Under a wax dispenser's heated block (75 °C) hangs a bracket that carries a lever 40.8 mm wide, its return spring and the microswitch that it works, close behind a dripping nozzle. From the lever's pivot axis, the block's underside is 25 mm up, with M3 threads 9 mm to each side, 2 mm in front and 10 mm behind; a stop pin lies 11.5 mm behind, the switch takes two M2 screws 13.3 mm up, 8 and 14.5 mm behind, and needs height adjustment, and the spring pushes up with 7 N round one rear M3 screw. Both pins are 3 mm, with 45.2 mm between head and clip, the arm's floor has an opening 47 mm wide from 19.5 mm behind to 12.5 mm in front, and a push of 4 N can act 63.5 mm below the pivot; 2,000 brackets are required yearly.

The push puts at most 4 x 63.5 / 11.5 = 22 N on the stop pin. Shared by two cheeks of 1.52 mm, that is 11 / (3 x 1.52) = 2.4 MPa in the holes, so thin sheet is ample. Stainless 304 needs no coating beside hot wax.

The bracket is laser-cut and bent three times into a box open below and behind.
- **Cheeks.** They stand 45 mm apart outside, to suit the pins, and leave the lever 0.6 mm of play on each side. The pins' holes are drilled in line after bending, because bending errors would tilt the pins.
- **Top.** It lies flat on the block, and its underside is the spring's seat.
- **Front wall.** It is 37 mm wide and shields the switch and spring from splashes at the nozzle.
- **Switch holes.** At 2.8 mm for M2 screws they let the switch shift 0.4 mm each way, to set where it trips.

The box clears the arm's opening by 1 mm at each side.

The model, in CadQuery:

```python
"""Lever bracket.

z points up and +y to the front. The lever's pivot axis isn't at the origin:
it runs along x at y = 433, z = 155.5 (PIVOT).
"""

import cadquery as cq

SIDES = (-1, 1)
BRACKET_T = 1.52
M3_CLEAR = 3.4
BLOCK_Z = (180.5, 207)
LEVER_X = 22.5
LEVER_Y = 440
PIVOT = (433, 155.5)
STOP_PIN = (421.5, 155.5)
PIN_HOLE = 3.1
TAIL_Z = 161.5
SPRING_AT = (9, 423)
BRACKET_BOLTS = [(s * SPRING_AT[0], y) for y in (SPRING_AT[1], 435) for s in SIDES]  # one head centres the spring
TRIP_Z = TAIL_Z + 2.8
TRIP_BOLT_Y = (418.5, 425)
TRIP_BOLT_Z = TRIP_Z + 4.5
TRIP_HOLE = 2.8


def block(width, start, end, low, top):
    """A block centred on x, between two y and two z."""
    return cq.Workplane("XY", origin=(0, start, low)).box(
        width, end - start, top - low, centered=(True, False, False)
    )


x, y, top, low = LEVER_X, LEVER_Y + 3, BLOCK_Z[0], PIVOT[1] - 4.5
t = BRACKET_T  # also the inside radius of the bends

# top and two sides
sides = (
    block(2 * x, 415, y - 3.5, low, top)
    .edges("|Y and >Z")
    .fillet(2 * t)
    .cut(block(2 * (x - t), 415, y - 3.5, low, top - t).edges("|Y and >Z").fillet(t))
)

# front wall (named back here), folded down from the top
back = (
    block(2 * (x - 4), y - 9, y, low, top)
    .edges("|X and >Y and >Z")
    .fillet(2 * t)
    .cut(block(2 * (x - 4), y - 9, y - t, low, top - t).edges("|X and >Y and >Z").fillet(t))
)

pin_holes = (
    cq.Workplane("YZ", origin=(-x, 0, 0))
    .pushPoints([PIVOT, STOP_PIN])
    .circle(PIN_HOLE / 2)
    .extrude(2 * x)
)
trip_holes = (
    cq.Workplane("YZ", origin=(-x, 0, 0))
    .pushPoints([(b, TRIP_BOLT_Z) for b in TRIP_BOLT_Y])
    .circle(TRIP_HOLE / 2)
    .extrude(t)
)
bolt_holes = (
    cq.Workplane("XY", origin=(0, 0, top))
    .pushPoints(BRACKET_BOLTS)
    .circle(M3_CLEAR / 2)
    .extrude(-t)
)

result = sides.union(back).cut(pin_holes).cut(trip_holes).cut(bolt_holes)
```
